- Holds the inner pivot of a front suspension arm on a delivery vehicle's steel frame.
- The pivot is an M10 bolt through a steel sleeve 140.6 long. Its axis lies level, 35 from the frame's face.
- A tube 30 across turns on the sleeve, 13 degrees each way.
- The seat is either a rail face 60 high, or two posts 40 wide at 120 centres, the bolt's middle lying midway between them.
- Hard stop: 3.0 kN along the bolt, with a couple of 590 N m that pulls one end of the bolt outward and pushes the other in. Hard bump: about 4 kN down and 4 kN outward.
- Road salt and stones.
- 200 a year.

One U of 6 mm S235, laser cut and folded, holds both ends of the bolt. The ears stand 141.0 apart, 0.4 more than the sleeve, and the bolt pulls that play shut.

The push along the bolt bends the ears. If they got no help from the sleeve, each would take 1.5 kN at 29 mm from the back: 43.5 N m over 240 mm³, or 181 MPa. That is below yield, while 5 mm sheet would reach 270. The couple only loads the ears in their own plane, with about 4 kN each.

The bracket is 40 high, which fits the 60 mm rail with room for a weld above and below. Its back is long enough to bear on both posts. The two 10.5 holes are drilled in line after folding, since the folds' errors would otherwise set the bolt askew.

The part in build123d (millimetres):

```python
"""Pivot bracket. The origin is the middle of the bolt, which lies along z here and level on the vehicle; the back faces -x, toward the frame, and y is upright."""

import math
from build123d import *

RAIL_W = 40
RAIL_Y = 130
PIVOT_Y = 185
PIVOT_L = 130
BUSH_RIM = 5
PIVOT_T = 6
FORK_PLAY = 0.4
CUT = Mode.SUBTRACT
Z = Vector(0, 0, 1)


def outline(corners):
    """A sketch through corners (u, v) or (u, v, radius)."""
    with BuildSketch() as sketch:
        Polygon(*[c[:2] for c in corners], align=None)
        for u, v, *radius in corners:
            if radius and radius[0] > 0:
                fillet(sketch.vertices().sort_by_distance((u, v))[0], radius[0])
    return sketch.face()


def beside(path, gap):
    """The path that runs gap to the left of this one; each corner's radius follows."""
    ways = [(Vector(b[:2]) - Vector(a[:2])).normalized() for a, b in zip(path, path[1:])]
    out = []
    for corner, a, b in zip(path, ways[:1] + ways, ways + ways[-1:]):
        q = Vector(corner[:2]) + Z.cross(a + b) * (gap / (1 + a.dot(b)))
        out.append((q.X, q.Y, *[r - math.copysign(1, a.cross(b).Z) * gap for r in corner[2:]]))
    return out


def slab(corners, w0, w1, plane=Plane.XY, mode=Mode.ADD, taper=0):
    """Extrudes an outline from w0 to w1 along the plane's normal."""
    extrude(plane.offset(w0) * outline(corners), abs(w1 - w0), dir=plane.z_dir * math.copysign(1, w1 - w0), taper=taper, mode=mode)


def rounds(centres, d, w0, w1, plane=Plane.XY, mode=Mode.ADD):
    """Extrudes circles from w0 to w1."""
    with BuildSketch(plane.offset(w0)) as sketch:
        with Locations(*centres):
            Circle(d / 2)
    extrude(sketch.sketch, w1 - w0, mode=mode)


def holes(centres, d, w0, w1, plane=Plane.XY):
    rounds(centres, d, w0, w1, plane, CUT)


def fold(path, t, w0, w1, plane=Plane.XY, mode=Mode.ADD):
    """Sheet of thickness t to the left of a path with its bend radii."""
    slab(path + beside(path, t)[::-1], w0, w1, plane, mode)


ORIGIN = [(0, 0)]
SLEEVE_L = PIVOT_L + 2 * BUSH_RIM + 0.6
inside = SLEEVE_L + FORK_PLAY
back = PIVOT_Y - RAIL_Y - RAIL_W / 2
reach = 16
width = 40
t = PIVOT_T

out = inside / 2 + t
with BuildPart() as fork:
    fold([(reach, out), (-back, out, 2 * t), (-back, -out, 2 * t), (reach, -out)], t, -width / 2, width / 2, Plane.XZ)
    fillet(fork.edges().filter_by(Axis.Z).group_by(Axis.X)[-1], 8)
    holes(ORIGIN, 10.5, -out, out)

result = fork.part
```
